At the driven end of a vacuum robot's brush roller, torque must pass from a gearbox into an ABS tube of 16 mm outside and 12 mm bore. Measured outward from the tube's end, a housing wall begins at 3.35 mm, and through its 13 mm hole comes a square socket, 6.3 mm wide at its mouth at 3.6 mm and 10.4 mm deep from the datum. The user slides the roller off the socket along its axis to clean it, hair winds toward this end, and the torque is 0.05 N m running and 0.12 at a jam. One per robot, 100,000 a year.

Since the tube is ABS, I mould the plug in ABS too, and one adhesive bonds both well. A spigot 10 mm long, 11.7 mm across at its tip, goes into the bore and gives the glue its area.

The drive is a square of 6.1 mm at its root that tapers slightly. It reaches 9 mm from the tube's end, so 5.4 mm of it sits in the socket, with about 0.2 mm of play. The user can push it home by hand. At a jam, 120 N mm on a 6 mm square gives 120 / (0.208 × 6³) = 2.7 MPa, so plastic is enough.

Between them a flange, 24 mm across and 2.4 thick, stands over the 13 mm hole and holds hair back from the gearbox. It clears the housing's wall by 0.95 mm.

Spigot and square are cored out to keep the walls even. The mould parts at the flange.

The model, in build123d:

```python
"""Drive plug, built along the roller's axis: the tube's end lies at z = 75.5, and +z points outward, to the gearbox."""

import math
from build123d import *

DRAFT = 0.6  # degrees, on all deep walls
ROLLER_X = (-80, 75.5)
ROLLER_CASE_X = 81.5


def oblong(x0, x1, y0, y1, r=0):
    with BuildSketch() as sketch:
        with Locations(((x0 + x1) / 2, (y0 + y1) / 2)):
            if r:
                RectangleRounded(abs(x1 - x0), abs(y1 - y0), r)
            else:
                Rectangle(abs(x1 - x0), abs(y1 - y0))
    return sketch.sketch


def patch(at, wide, high, r=0):
    return oblong(at[0] - wide / 2, at[0] + wide / 2, at[1] - high / 2, at[1] + high / 2, r)


ALONG = {"z": (Plane.XY, 1), "x": (Plane.YZ, 1), "y": (Plane.XZ, -1)}


def prism(outline, start, end, draft=DRAFT, along="z"):
    """The outline at start, narrowing toward end by the draft."""
    plane, way = ALONG[along]
    faces = [face if face.normal_at().Z > 0 else -face for face in outline.faces()]
    solid = extrude(faces, abs(end - start), taper=draft, mode=Mode.PRIVATE)
    if (end - start) * way < 0:
        solid = solid.mirror(Plane.XY)
    return plane * Pos(0, 0, start * way) * solid


def pins(d, start, end, spots, draft=0.0, along="z"):
    """Round pins that have the diameter d at end, and widen toward start by the draft."""
    plane, way = ALONG[along]
    long = abs(end - start)
    feet = [Plane((*spot, start * way), z_dir=(0, 0, math.copysign(1, (end - start) * way))) for spot in spots]
    root = d / 2 + long * math.tan(math.radians(draft))
    return [plane * (Solid.make_cone(root, d / 2, long, foot) if draft else Solid.make_cylinder(d / 2, long, foot)) for foot in feet]


def cut(*tools):
    add(list(tools), mode=Mode.SUBTRACT)


def pad(outline, start, end, draft=DRAFT, along="z"):
    add(prism(outline, start, end, draft, along))


def bosses(d, root, tip, spots=((0, 0),), draft=DRAFT, along="z"):
    add(pins(d, root, tip, spots, draft, along))


def holes(d, mouth, floor, spots=((0, 0),), draft=0.0, along="z"):
    cut(*pins(d, mouth, floor, spots, draft, along))


SQUARE = 6
CORE_D = 16
CORE_WALL = 2


def roller_plug(face, way):
    """A flange against hair, on a spigot in the core."""
    bosses(24, face, face + way * 2.4, draft=0)
    bosses(CORE_D - 2 * CORE_WALL - 0.26, face, face - way * 10)


face = ROLLER_X[1]
with BuildPart() as plug:
    roller_plug(face, 1)
    pad(patch((0, 0), SQUARE + 0.1, SQUARE + 0.1, 0.8), face + 2.4, ROLLER_CASE_X + 3)
    holes(7.4, face - 10, face, draft=DRAFT)
    holes(2.2, face, ROLLER_CASE_X + 1, draft=DRAFT)

result = plug.part
```
